- Lowest structural part of a 72 kg indoor delivery robot; 1,000 a year.
- Datum: robot centre, x right, y rearward, heights from the floor. Underside at 25 mm.
- Carries standoffs at (±145, -118) and (±132, 74), and rocker posts with M6 at (±135, -68) and (±135, -52).
- A rear castor bridge stands on it, M6 at (±174, 100) and (±174, 116). Up to 350 N per side.
- Drive wheels, 165 x 45, centred at (±180, 0), 82.5 high.
- Castors with 75 mm wheels and 20 mm trail swivel at (±70, -140) and (±80, 150). The front pair also shifts about 11 mm fore and aft.
- The skirt below takes M4 at (±189, ±86) and (±22, ±207). It must drop off past the plate with sensors whose inner faces lie 219 mm from the centre.
- Cliff sensors, 9 mm noses, at (0, -186) and (±163, -96); M3 14 mm ahead of each.
- A key must reach M6 cap screws at x ±101 and ±119, y ±16.

The wheels and castors take nearly half of this disc, so what is left must be stiff without ribs. I cut it from 6 mm S235 by laser, flat, and powder coat it. Six millimetres also gives the M6, M4 and M3 screws a thread in the plate itself, so no nuts are needed underneath.

The radius is 218 mm, which lets the skirt's sensors pass with 1 mm to spare. A castor sweeps about 58 mm round its swivel, so the rear openings have a 60 mm radius. The front ones are the same circle stretched by 11 mm for the rocking. All four break through the rim, and the corners left there are rounded to 4 mm.

The wheel openings are 152 mm long and open to the side. They start at x = 152.5, 5 mm inside the tyre. Standoffs and posts get 6.6 mm clearance holes. The 11 mm holes let the cap screws' 10 mm heads and their key through.

CAD program (CadQuery, mm):

```python
"""Bottom plate. Its underside lies on z = 0, which is 25 mm above the floor."""

import math

import cadquery as cq

WHEEL_W = 45
TRACK = 360
BOTTOM_T = 6
BOTTOM_R = 218
CASTOR_ROOM = 60
FRONT_CASTOR, REAR_CASTOR = (70, -140), (80, 150)
ROCKER_Y = -60
ROCKER_POST_X, ROCKER_POST, ROCKER_POST_PITCH = 135, (12, 30), 16
BUSH_FLANGE, END_FLOAT = 1, 0.1
CARRIER_W = 36
CARRIER_X = ROCKER_POST_X - ROCKER_POST[0] / 2 - END_FLOAT - BUSH_FLANGE - CARRIER_W / 2
CAP_HOLES = (18, 32)
BRIDGE_FOOT_X = 174
BRIDGE_FOOT_Y = (100, 116)
CLIFFS, CLIFF_D, CLIFF_EAR = [(-163, -96), (0, -186), (163, -96)], 9, 14  # downward sensors, ahead of the castors and the wheels
BASE_STANDOFFS = [(s * x, y) for x, y in ((145, -118), (132, 74)) for s in (-1, 1)]
ROCKER_POST_SCREWS = [(sx * ROCKER_POST_X, ROCKER_Y + sy * ROCKER_POST_PITCH / 2) for sx in (-1, 1) for sy in (-1, 1)]
CASTORS = [(s * x, y) for x, y in (FRONT_CASTOR, REAR_CASTOR) for s in (-1, 1)]
BRIDGE_SCREWS = [(s * BRIDGE_FOOT_X, y) for s in (-1, 1) for y in BRIDGE_FOOT_Y]
SKIRT_SCREWS = [(sx * x, sy * y) for x, y in ((189, 86), (22, 207)) for sx in (-1, 1) for sy in (-1, 1)]


def grid(pitch, at=(0, 0)):
    return [(at[0] + i * pitch[0] / 2, at[1] + j * pitch[1] / 2) for i in (-1, 1) for j in (-1, 1)]


def pair(x, v):
    return [(-x, v), (x, v)]


def running_gear_openings(height):
    """Room for the wheels and castors, in the skirt and the bottom plate."""
    front = (
        cq.Workplane("XY")
        .pushPoints([(x, y + 1.5) for x, y in CASTORS[:2]])  # these swing with the rockers
        .slot2D(11 + 2 * CASTOR_ROOM, 2 * CASTOR_ROOM, 90)
        .extrude(height)
    )
    rear = cq.Workplane("XY").pushPoints(CASTORS[2:]).circle(CASTOR_ROOM).extrude(height)
    wheels = (
        cq.Workplane("XY")
        .pushPoints(pair(TRACK / 2, 0))
        .rect(WHEEL_W + 10, 152)
        .extrude(height)
        .edges("|Z")
        .fillet(6)
    )
    return front.union(rear).union(wheels)


CAP_SCREWS = [p for middle in pair(CARRIER_X, 0) for p in grid(CAP_HOLES, middle)]
CLIFF_SCREWS = [(x, y - CLIFF_EAR) for x, y in CLIFFS]

sides = cq.Workplane("XY").pushPoints(pair(BOTTOM_R, 0)).rect(60, 152).extrude(BOTTOM_T)

plate = (
    cq.Workplane("XY")
    .circle(BOTTOM_R)
    .extrude(BOTTOM_T)
    .cut(sides)
    .cut(running_gear_openings(BOTTOM_T))
)

# round the rim where the castor openings break through it
plate = (
    plate.edges("|Z")
    .filter(lambda e: math.hypot(e.Center().x, e.Center().y) > BOTTOM_R - 0.1 and abs(e.Center().y) > 100)
    .fillet(4)
)

result = (
    plate.faces(">Z")
    .workplane(origin=(0, 0, 0))
    .pushPoints(BASE_STANDOFFS + ROCKER_POST_SCREWS)
    .hole(6.6)
    .pushPoints(CAP_SCREWS)
    .hole(11)  # a key's way to them
    .pushPoints(CLIFFS)
    .hole(CLIFF_D + 0.5)
    .pushPoints(BRIDGE_SCREWS)
    .hole(6)
    .pushPoints(SKIRT_SCREWS)
    .hole(4)
    .pushPoints(CLIFF_SCREWS)
    .hole(3)
)
```
